Inside a cart's control box, the switchgear is wired on the bench and then dropped in as one unit. This part carries it.

Positions are from the centre of the box's back:
- four M6 standoffs, 12 long, at ±250 across and ±62 up, clinched flush through the 2 mm back, so that they stand 10 high inside;
- one 35 mm mounting rail, 640 long, along the middle, held by M4 screws at −300, 0 and +300, with nuts 5 high behind;
- cable gland nuts occupy the back from 80 upward;
- the box is 676 wide inside, and 646 between its front lips.

Rail and gear weigh 3.5 kg and shake over rail joints. The box is closed and dry. 60 a year.

3.5 kg on four standoffs asks little, so a flat 2 mm sheet is enough and needs no folds; the mounting rail stiffens it along its whole length.

It is 640 long, the same as the rail, and so passes between the front lips with 3 mm to spare at each end. Its height is 150, so the upper edge stops at 75, short of the gland nuts at 80. That still leaves 13 mm from the standoff screws to the edge.

The holes are 6.6 for M6 and 4.5 for M4, all laser-cut with the outline, and the corners are rounded to 5 so that they don't cut wires. The rail's nuts fit in the 10 mm gap behind.

Galvanised sheet can go in as cut, without paint.

The model, in FreeCAD:

```python
"""Gear panel."""

import FreeCAD as App
import Part
from FreeCAD import Vector

BOX_T = 2
PANEL_L = 640
PANEL_H = 150
PANEL_SCREWS = [(sx * 250, sy * 62) for sx in (-1, 1) for sy in (-1, 1)]
RAIL_SCREWS = (-300, 0, 300)
CLEAR = {4: 4.5, 5: 5.5, 6: 6.6, 8: 9, 10: 11}
CORNER_R = 5

panel = Part.makeBox(PANEL_L, PANEL_H, BOX_T, Vector(-PANEL_L / 2, -PANEL_H / 2, 0))
corners = [
    e for e in panel.Edges
    if e.BoundBox.ZLength > BOX_T / 2
]
panel = panel.makeFillet(CORNER_R, corners)

holes = [Part.makeCylinder(CLEAR[6] / 2, BOX_T, Vector(x, y, 0)) for x, y in PANEL_SCREWS]
holes += [Part.makeCylinder(CLEAR[4] / 2, BOX_T, Vector(x, 0, 0)) for x in RAIL_SCREWS]
panel = panel.cut(holes)

result = panel
Part.show(result)
```
